Side support of a drone's tilting camera. The head hangs on it, and the head's own servo turns against it. Datum: the tilt axis, x outward from the head's middle, y to the rear, z up; millimetres.

- The head's side is at x 12.3, with a Ø6.0 bearing hole through its 1.2 wall.
- Servo shaft Ø3 with a flat 1.1 above the axis, from the servo's face at x 9.6 to x 13.6. It must not slip at 10 N mm.
- A carrier plate lies at z 22. Its lips leave a gap from y 4.1 to 11.1, and a 1.7 x 5 tapping screw comes down through its 1.2 thickness at x 16, y 8.9.
- On the way up it passes a hole in the nose floor at z 16.2 to 17.4: x 11.3 to 20.7, y 3.1 to 12.1. Keep 1 clear all round, as the camera sways.
- Exposed to knocks at the nose.
- 100,000 a year.

Support, bearing and servo anchor become one moulding, in PC-ABS because it sticks out at the nose.

A 5.85 journal runs in the head's 6.0 hole and stops 0.4 short of the servo. Its bore copies the shaft with its flat, 0.08 undersize, so it presses on without a screw. A small hole continues beyond the bore.

The drum is 17 across and hollow, open toward the head, with 1.2 walls. From it an arm rises to z 22. Where it passes the nose floor it is 7 wide and 6.8 deep, which leaves 1.1 or more on every side. Its top has no draft, so it seats flat on the plate.

The screw's boss is drilled 1.3 and 4.6 deep, for 3.8 of thread. The servo's 10 N mm tries to rock the arm on the plate. The screw is 2.1 from the arm's rear edge, so it feels only 10 / 2.1 = 5 N, and one is enough. The outer face also has a small round well.

CAD program (CadQuery, mm):

```python
"""Left camera drum."""

import math
import cadquery as cq

WALL = 1.2
DRAFT = 1.0
PILOT = 1.3
JOURNAL_D = 6
DRUM_X, DRUM_D, DRUM_W, DRUM_CAP, YOKE_X, YOKE_SCREW = 12.5, 17, 4.5, (10, 20.4), 19.5, (16, 8.9)
DRUM_WELL = (-1.8, 6.1, 2.6, 16.2)  # y, z, diameter, x of its floor
YOKE_ARM = [(1.5, -3.6), (11, -1.2, 2), (11, 22), (4.2, 22), (4.2, 9.2, 2), (-3.2, 3.0)]  # y, z
JOURNAL_PLAY = 0.15
SERVO_X = 9.6
SPLINE_D = 3
SPLINE_FLAT = 1.1
SPLINE_PRESS = 0.08


def outline(corners, x, inset=0.0):
    """A polygon at x through counter-clockwise corners (y, z) or (y, z, radius), moved inward by inset."""
    path = cq.Workplane("YZ", origin=(x, 0, 0))
    neighbours = zip(corners[-1:] + corners, corners, corners[1:] + corners[:1])
    for i, (before, here, after) in enumerate(neighbours):
        corner = cq.Vector(*here[:2])
        a = (corner - cq.Vector(*before[:2])).normalized()
        b = (cq.Vector(*after[:2]) - corner).normalized()
        radius = math.copysign(here[2], a.cross(b).z) - inset if len(here) > 2 else 0
        centre = corner + cq.Vector(-a.y - b.y, a.x + b.x) * ((inset + radius) / (1 + a.dot(b)))
        out_a, out_b = cq.Vector(a.y, -a.x), cq.Vector(b.y, -b.x)
        start = centre + out_a * radius
        path = path.lineTo(start.x, start.y) if i else path.moveTo(start.x, start.y)
        if radius:
            middle = centre + (out_a + out_b).normalized() * radius
            end = centre + out_b * radius
            path = path.threePointArc((middle.x, middle.y), (end.x, end.y))
    return path.close().val()


def rise(height, degrees):
    return abs(height) * math.tan(math.radians(degrees))


def prism(corners, x0, x1, draft=DRAFT, inset=0.0):
    """An outline drawn from x0 to x1, narrowing toward x1 by the draft."""
    sections = [outline(corners, x0, inset), outline(corners, x1, inset + rise(x1 - x0, draft))]
    return cq.Workplane(obj=cq.Solid.makeLoft(sections, True))


def peg(y, z, d, x0, x1, draft=0.5):
    """A round boss or core pin that has the diameter d at its tip x1."""
    way = cq.Vector(math.copysign(1, x1 - x0), 0, 0)
    cone = cq.Solid.makeCone(d / 2 + rise(x1 - x0, draft), d / 2, abs(x1 - x0), cq.Vector(x0, y, z), way)
    return cq.Workplane(obj=cone)


def turned(profile):
    """A body of revolution about x from its half section (x, radius)."""
    return cq.Workplane("XY").polyline(profile).close().revolve(360, (0, 0, 0), (1, 0, 0))


def drum_body(wall=0.0):
    """A side drum and the arm that it hangs by; with wall, the room inside."""
    r, x0, x1, cap = DRUM_D / 2 - wall, DRUM_X - bool(wall), DRUM_X + DRUM_W - wall / 2, DRUM_CAP[0] / 2 - wall
    end = DRUM_CAP[1] - wall
    drum = turned([
        (x0, 0),
        (x0, r),
        (x1, r - 0.07),
        (x1 + 1.2 - wall / 2, r - 1.3 + wall / 2),
        (x1 + 1.4 - wall / 2, cap + 0.3),
        (end - 0.4, cap),
        (end, cap - 0.4),
        (end, 0),
    ])
    corners = [(y, z + 0.3 * (z > 19 and not wall), *r) for y, z, *r in YOKE_ARM]
    below = cq.Workplane("XY", origin=(15, 0, -20)).rect(30, 40).extrude(YOKE_ARM[2][1] + 20)
    arm = prism(corners, x0, YOKE_X - wall, 1, wall).intersect(below)  # its top seats on the plate, and has no draft
    return drum.union(arm)


top = YOKE_ARM[2][1]
drum = drum_body().cut(drum_body(WALL))

# journal and screw boss
r, end = (JOURNAL_D - JOURNAL_PLAY) / 2, SERVO_X + 0.4
drum = drum.union(turned([
    (end, 0),
    (end, r - 0.4),
    (end + 0.4, r - rise(11 - end, 0.5)),
    (DRUM_CAP[1] - 0.6, r + rise(9, 0.6)),
    (DRUM_CAP[1] - 0.6, 0),
]))
y, z, d, floor = DRUM_WELL
drum = drum.union(peg(y, z, d + 2, DRUM_X + DRUM_W + 1, floor - 1).intersect(drum_body(WALL / 2)))
drum = drum.cut(peg(y, z, d, DRUM_CAP[1], floor, 1))
boss = [
    (YOKE_SCREW[1] - 1.8, top - 5.8),
    (YOKE_SCREW[1] + 1.6, top - 5.8),
    (YOKE_SCREW[1] + 1.6, top - 0.5),
    (YOKE_SCREW[1] - 1.8, top - 0.5),
]
drum = drum.union(prism(boss, YOKE_X - 0.5, DRUM_X, 0.5))
drum = drum.cut(cq.Workplane("XY", origin=(*YOKE_SCREW, top - 4.6)).circle(PILOT / 2).extrude(5.6))

# spline bore with its flat, and the screw's bore behind it
flat = SPLINE_FLAT - SPLINE_PRESS / 2
spline = (
    cq.Workplane("YZ", origin=(SERVO_X - 2, 0, 0))
    .circle((SPLINE_D - SPLINE_PRESS) / 2)
    .extrude(6.3)
    .cut(cq.Workplane("XY", origin=(SERVO_X + 0.3, 0, flat)).box(10, 6, 3 - flat, centered=(False, True, False)))
)
drum = drum.cut(spline).cut(peg(0, 0, 2, SERVO_X, DRUM_CAP[1] - 1.2))

result = drum
```
